A crane wheel's axle leaves its bearing box through this cover, which keeps the bearing in and the grease from running out. The box has a 230 bore, with the bearing's outer ring 16 below a face 292 across, and six M12 threads on a 264 circle. The axle is 110 across there, turns at 11 rpm, and runs in a bought lip seal of 110 × 140 × 12; the next part on it begins 59 from the box's face. On half of the axles that part is a drive, and the bolt heads of its torque arm stand only 39 from that face, on a 220 circle. Grease arrives by an elbow with an M10 × 1 thread, 88 from the axis and midway between two bolts. Dust and heat are constant, and 40 are needed a year.

Seal and bearing must share one axis, so the cap is centred by a spigot: 229.9 in the 230 bore. It is turned from a sawn disc of C45 in two set-ups, with the seal's seat true to that spigot.

The spigot is 15.7 long. It stops 0.3 short of the bearing, so the flange seats on the box and the ring still cannot wander. Inside it is hollowed to 205, which leaves a ring to hold the bearing and a chamber into which the grease hole opens.

The seal is pressed in from the bearing's side, 12 deep, against a shoulder 7 high. The 126 mouth beyond it clears the axle by 8. The flange, 290 × 16, stays just inside the box's face, and holes of 13.5 take the bolts.

The model, in build123d:

```python
"""Seal cap."""

import math
from build123d import *

NECK_D = 110
BEARING_D, BEARING_W, BEARING_Z = 230, 64, 116  # spherical roller bearing 22226
CLIP_Z = BEARING_Z + BEARING_W
BOX_Z = 100
BOX_W = 96
CAP_SEAL = (NECK_D, 140, 12)
SEAL_STOP = 7
CAP_D, CAP_T, CAP_ROOM_D, CAP_PCD, CAP_BOLTS, NIPPLE_R = 290, 16, 205, 264, 6, 88
CAP_SPIGOT = BOX_Z + BOX_W - CLIP_Z - 0.3  # it stops short of the bearing, so that the flange seats
LEAD_IN = 1
METRIC = {6: (10, 4, 1, 6.6), 8: (13, 5.3, 1.25, 9), 10: (16, 6.4, 1.5, 11), 12: (18, 7.5, 1.75, 13.5), 16: (24, 10, 2, 17.5), 20: (30, 12.5, 2.5, 22), 24: (36, 15, 3, 25), 30: (46, 18.7, 3.5, 33)}
CLEAR = {d: row[3] for d, row in METRIC.items()}
UP = (Align.CENTER, Align.CENTER, Align.MIN)


def circle_of(pcd, count, start=0.0):
    """Points on a bolt circle."""
    return [(pcd / 2 * math.cos(math.radians(start + 360 * k / count)), pcd / 2 * math.sin(math.radians(start + 360 * k / count))) for k in range(count)]


def revolved(profile):
    """Turns a profile of (radius, z) into the open part."""
    with BuildSketch(Plane.XZ) as half:
        Polygon(*profile, align=None)
    revolve(half.sketch, axis=Axis.Z)


CAP_HOLES = circle_of(CAP_PCD, CAP_BOLTS)
CAP_MOUTH = CAP_SEAL[1] - 2 * SEAL_STOP
CAP_OUTSIDE = [(BEARING_D / 2 - 0.05 - LEAD_IN, -CAP_SPIGOT), (BEARING_D / 2 - 0.05, LEAD_IN - CAP_SPIGOT), (BEARING_D / 2 - 0.05, 0), (CAP_D / 2, 0), (CAP_D / 2, CAP_T - 2), (CAP_D / 2 - 2, CAP_T)]
bore = CAP_SEAL[1]

with BuildPart() as cap:
    revolved([(0, 0), (CAP_ROOM_D / 2, 0), (CAP_ROOM_D / 2, -CAP_SPIGOT), *CAP_OUTSIDE, (0, CAP_T)])
    with Locations(*CAP_HOLES):
        Hole(CLEAR[12] / 2)
    with Locations((0, NIPPLE_R)):
        Hole(10 / 2)
    if bore:
        Hole(CAP_MOUTH / 2)
        Cylinder(bore / 2, CAP_SEAL[2], align=UP, mode=Mode.SUBTRACT)
        chamfer([e for e in cap.edges().filter_by(GeomType.CIRCLE) if abs(e.radius - bore / 2) + abs(e.arc_center.Z) < 0.01], LEAD_IN)

result = cap.part
```
